Close the idle end of a ball screw slider against dry dust, 10,000 times a year. Sizes are in mm, from the body's end face, its centreline and the bed, which only the body may touch.

The body is 40 wide to height 19.5, then 27 wide to 33. Its cavity is 23 wide, from 6 to 30.5 high, with a slot 11 wide through its roof. M3 threads fit 14.5 either side, at heights 5.5 and 15.5.

Inside, at height 24, the screw's 4x9x4 bearing lies 3 to 7 deep and slides 0.12. A rubber ring, 14x9.5, stops the table against this piece at depth 7.5, with 800 N.

The rail (9 wide, 5.5 to 12 high) stands out 3.5; guide blocks (20 wide, 7.5 to 15.5 high) reach 3.75.

A seal band, 16 wide, ends at height 33 under a bar with M2.5 screws 19.5 apart, 2.8 out. Add an M4 earth thread.

A stop, a bearing seat and room for the guide meet in one small piece, so I die-cast it in A380. At 10,000 a year the tool pays. The joint, boss and seats are machined.

- The 13 mm boss reaches 7.5 mm into the cavity, and its face is the stop. Its 9 mm bore is 6 mm deep for a 4 mm bearing, which leaves room to slide.
- A bay 4.7 mm deep takes the rail and blocks. The blocks stay 0.95 mm off its floor, which is at least 2 mm thick.
- Two M3 screws on a diagonal leave a low corner for the earth thread. The stop tips the plate on its lower edge, 0.5 mm above the bed. The upper screw then pulls 800 × 23.5 × 15/(15² + 5²) = 1,130 N.
- The M2.5 threads clear the band's edges by 0.5 mm, so the band needs no holes.

CAD program (CadQuery, mm):

```python
"""End plate. x runs from its outer face toward the body, whose end face is at x = 7; z is the height above the bed."""

import cadquery as cq

WIDTH = 40
SOLE_GAP = 0.5  # only the body touches the machine's bed
AXIS_Z = 24
STOCK = 0.3
LEAD_IN = 0.3  # chamfer of the bearing seat
CLEAR = {2: 2.4, 2.5: 2.9, 3: 3.4}  # clearance holes by thread
BODY_H = 33
UPPER_W = 27
LEDGE_H = 19.5
STEP_R = 0.6
TIE_Y = 14.5
TIE_LOW = 5.5
TIE_HIGH = 15.5
PLATE_TIES = [(-TIE_Y, TIE_LOW), (TIE_Y, TIE_HIGH)]
BAY_W, BAY_H, BAY_R, BAY_Z, BAY_DEPTH = 22, 11.4, 1.2, 10.5, 5  # for rail, blocks and the rubber ring's stroke
CLAMP_PITCH = 19.5
CLAMP_OFFSET = 2.8
CLAMP_TAP = 5.6
PLATE_T, PLATE_R, PLATE_SINK = 7, 2, 3.3
PLATE_DRAFT = 1.8
EARTH_HOLE = (TIE_Y, 6.5)  # M4
PANEL_W, PANEL_H, PANEL_Z, PANEL_DEPTH = 12.5, 5.2, 13.7, 0.3
BOSS_D, BOSS_H, FAR_SEAT_DEPTH = 13, 7.5, 6
POCKETS = [((-15.2, 13.5), 4, 7, 1.8), ((-10, 22.5), 2.6, 6, 1.2), ((10, 22.5), 2.6, 6, 1.2)]
SPOT_D = 6
FAR_D = 9


def across(x):
    """The cross plane at x; its sketch coordinates are y and z."""
    return cq.Workplane("YZ", origin=(x, 0, 0))


def end_plate_casting():
    joint = PLATE_T + STOCK

    def block(width, bottom, top):
        """A drafted block that narrows from the joint to the outer face."""
        return (
            across(joint)
            .center(0, (bottom + top) / 2)
            .rect(width, top - bottom)
            .extrude(-joint, taper=PLATE_DRAFT)
        )

    # the upper block starts well inside the lower one
    casting = block(WIDTH, SOLE_GAP, LEDGE_H).union(block(UPPER_W, LEDGE_H / 2, BODY_H + 1.5 * STOCK))

    # inner corners of the ledges, rim of the outer face, then the outer corners
    casting = casting.edges(
        cq.selectors.BoxSelector((2, -UPPER_W / 2 - 0.5, LEDGE_H - 0.5), (5, UPPER_W / 2 + 0.5, LEDGE_H + 0.5))
    ).fillet(STEP_R)
    casting = casting.faces("<X").edges("not <Z").fillet(PLATE_R)
    casting = (
        casting.edges()
        .filter(
            lambda e: PLATE_R + 1 < e.Center().x < PLATE_T - 1
            and (abs(e.Center().y) > WIDTH / 2 - 1 or e.Center().z > BODY_H - 1)
        )
        .fillet(0.8)
    )

    boss = across(joint).center(0, AXIS_Z).circle(BOSS_D / 2 + 2 * STOCK).extrude(BOSS_H, taper=PLATE_DRAFT)
    casting = casting.union(boss).edges(cq.selectors.NearestToPointSelector((joint, 0, AXIS_Z))).fillet(0.6)

    bore = (
        across(joint + BOSS_H)
        .center(0, AXIS_Z)
        .circle(FAR_D / 2 - STOCK)
        .extrude(-BOSS_H - BAY_DEPTH, taper=3)
    )
    casting = casting.cut(bore)

    for middle, width, height, radius in [((0, BAY_Z), BAY_W, BAY_H, BAY_R), *POCKETS]:
        outline = cq.Sketch().rect(width, height).vertices().fillet(radius)
        pocket = (
            across(joint)
            .center(*middle)
            .placeSketch(outline)
            .extrude(-BAY_DEPTH, taper=4.5)
            .faces("<X")
            .edges()
            .fillet(0.6)
        )
        casting = casting.cut(pocket)

    for tie in PLATE_TIES:
        casting = casting.cut(across(0).center(*tie).circle(SPOT_D / 2 + 0.15).extrude(PLATE_SINK, taper=4))

    panel = across(0).center(0, PANEL_Z).rect(PANEL_W, PANEL_H).extrude(PANEL_DEPTH, taper=15)
    return casting.cut(panel)


# what the machined faces leave of the casting
envelope = (
    across(0)
    .rect(2 * WIDTH, 2 * BODY_H)
    .extrude(PLATE_T)
    .union(across(0).center(0, AXIS_Z).circle(BOSS_D / 2).extrude(PLATE_T + BOSS_H))
)

plate = (
    end_plate_casting()
    .intersect(envelope)
    .copyWorkplane(across(PLATE_T + BOSS_H))
    .pushPoints([(0, AXIS_Z)])
    .cskHole(FAR_D, FAR_D + 2 * LEAD_IN, 90, FAR_SEAT_DEPTH)
    .copyWorkplane(across(PLATE_T))
    .pushPoints(PLATE_TIES)
    .hole(CLEAR[3])
    .copyWorkplane(across(PLATE_T))
    .pushPoints([EARTH_HOLE])
    .hole(4)
    .copyWorkplane(cq.Workplane("XY", origin=(PLATE_T - CLAMP_OFFSET, 0, BODY_H)))
    .pushPoints([(0, -CLAMP_PITCH / 2), (0, CLAMP_PITCH / 2)])
    .hole(2.5, CLAMP_TAP)
)

result = plate
```
